- Upright shin of a walking toy robot. Two cranks carry it round in a circle while it stays vertical.
- Heights are from its bottom face; everything lies on its centre line.
- Crank pins, sideways, at 55 and 115 mm: 7.4 mm journals that must turn freely, with 10.15 mm between collar and barbs.
- Foot: a 7.88 mm pin projects 8 mm up into the bottom end.
- Heel strut: a 7.88 mm pin from behind at 45 mm, 6 mm deep.
- Shin plate: a 7.88 mm peg from outside at 35 mm, 5 mm long.
- Flank plate: a 7.88 mm pin from behind at 145 mm, 7 mm deep.
- Room: gear hubs turn 1 mm inside the inner face.
- Load: 5 N of weight acting 40.5 mm to the side, so 203 Nmm of bending below the lower crank.
- It belongs to a kit with 7.8 mm holes on a 10 mm grid. 100,000 a year.

The pins come from two directions: sideways at 35, 55 and 115 mm, from behind at 45 and 145 mm. Holes that alternate in direction every 10 mm meet all five, and no two cross. That gives seven each way on a rod 150 mm long.

The rod is 10 mm thick, so the crank pins' barbs click out behind it with 0.15 mm of end play. Their 7.4 mm journals have 0.4 mm of play in the 7.8 mm holes. The bottom socket is 8.5 mm deep for the 8 mm foot pin. The top end carries a kit peg.

ABS is stiff enough. At a sideways hole only two walls about 1 mm thick and 10 mm deep remain, with a section modulus near 33 mm³, so 203 Nmm gives about 6 MPa.

It is moulded, parted round the middle and cored 2.5 mm deep from both faces. Slides draw the side holes, the socket and the peg's bore.

The model, in CadQuery:

```python
"""Leg rod, lying along X with its top toward +X. Its bottom face is at x = -5, so a height from that face is x + 5.
The sideways holes run along Y, those from behind along Z."""

from math import cos, radians, sin, tan
import cadquery as cq

GRID = 10
HALF = GRID / 2
HOLE = 7.8
PEG = 7.88
PEG_BORE = 5.4
RELIEF, OFF_CENTRE = 0.15, 0.4  # pins and pegs grip on three lands, and their wall springs between them: 10 to 40 N in or out
PEG_LONG = 5
SOCKET_DEEP = 8.5
LEAD_IN = 0.4
RING, POCKET_DEEP = 9.8, 2.5
DRAFT = 0.6
KIT_DRAFT = 1
PEG_LAND, HOLE_LAND, EASED = 2.9, 2.2, tan(radians(KIT_DRAFT))  # pegs and holes are parallel so far, and then drafted too little to lose their grip


def polar(radius, angle):
    return radius * cos(radians(angle)), radius * sin(radians(angle))


def peg(face, root=0.0):
    """A hollow peg, standing along X on x = face, that grips a kit hole over nearly all its length."""
    r, bore, tip = PEG / 2, PEG_BORE / 2, face + PEG_LONG
    pin = (
        cq.Workplane("XY")
        .polyline([
            (face - root, bore),
            (face - root, r),
            (face + PEG_LAND, r),
            (tip - LEAD_IN, r - (PEG_LONG - LEAD_IN - PEG_LAND) * EASED),
            (tip, r - LEAD_IN),
            (tip, bore + 0.1),
        ])
        .close()
        .revolve(360, (0, 0, 0), (1, 0, 0))
    )
    # cut down to three lands with a shallow relief between them
    end = cq.Plane(origin=(tip, 0, 0), xDir=(0, 0, 1), normal=(-1, 0, 0))
    for angle in (0, 120, 240):
        pin = pin.intersect(
            cq.Workplane(end)
            .center(*polar(OFF_CENTRE, angle))
            .circle(r - RELIEF + OFF_CENTRE)
            .extrude(PEG_LONG + 1, taper=-DRAFT)
        )
    return pin


def kit_hole(long):
    """A hole along Z, drafted toward both mouths."""
    r, mouth = HOLE / 2, HOLE / 2 + (long / 2 - HOLE_LAND) * EASED
    return (
        cq.Workplane("XZ")
        .polyline([(0, -long / 2), (mouth, -long / 2), (r, -HOLE_LAND), (r, HOLE_LAND), (mouth, long / 2), (0, long / 2)])
        .close()
        .revolve(360, (0, 0, 0), (0, 1, 0))
    )


CELLS = 15  # a socket in the end, then holes through the side and through the face by turns
long = GRID * CELLS
middle = (long - GRID) / 2
holes = [(GRID * i, 0) for i in range(2, CELLS, 2)]
tubes = [(GRID * i, 0) for i in range(1, CELLS, 2)]
rim = GRID - HOLE

half = (
    cq.Workplane("XY")
    .center(middle, 0)
    .placeSketch(cq.Sketch().rect(long, GRID).vertices().fillet(0.5))
    .extrude(HALF, taper=KIT_DRAFT)
)
rod = half.union(half.mirror("XY"))

# cored between the holes, from the socket end to the last hole
top = cq.Plane(origin=(0, 0, HALF), xDir=(1, 0, 0), normal=(0, 0, -1))
start, stop = -HOLE / 2, holes[-1][0]
rings = cq.Workplane(top).pushPoints(holes).circle(RING / 2).extrude(POCKET_DEEP, taper=-KIT_DRAFT)
cores = (
    cq.Workplane(top)
    .center((start + stop) / 2, 0)
    .rect(stop - start, GRID - rim)
    .extrude(POCKET_DEEP, taper=KIT_DRAFT)
    .cut(rings)
)
rod = rod.cut(cores).cut(cores.mirror("XY"))

# walls around the side holes and the socket
rod = rod.union(cq.Workplane("XZ", origin=(0, 4.2, 0)).pushPoints(tubes).circle(RING / 2).extrude(8.4))
rod = rod.union(cq.Workplane("YZ", origin=(-4.2, 0, 0)).circle(RING / 2).extrude(12))

rod = rod.cut(cq.Workplane("XZ", origin=(0, HALF, 0)).pushPoints(tubes).circle(HOLE / 2).extrude(GRID))
rod = rod.cut(cq.Workplane("YZ", origin=(-HALF, 0, 0)).circle(HOLE / 2).extrude(SOCKET_DEEP))

rod = rod.union(peg(long - HALF, 0.2))

bore = kit_hole(GRID)
for x, y in holes:
    rod = rod.cut(bore.translate((x, y, 0)))

result = rod
```
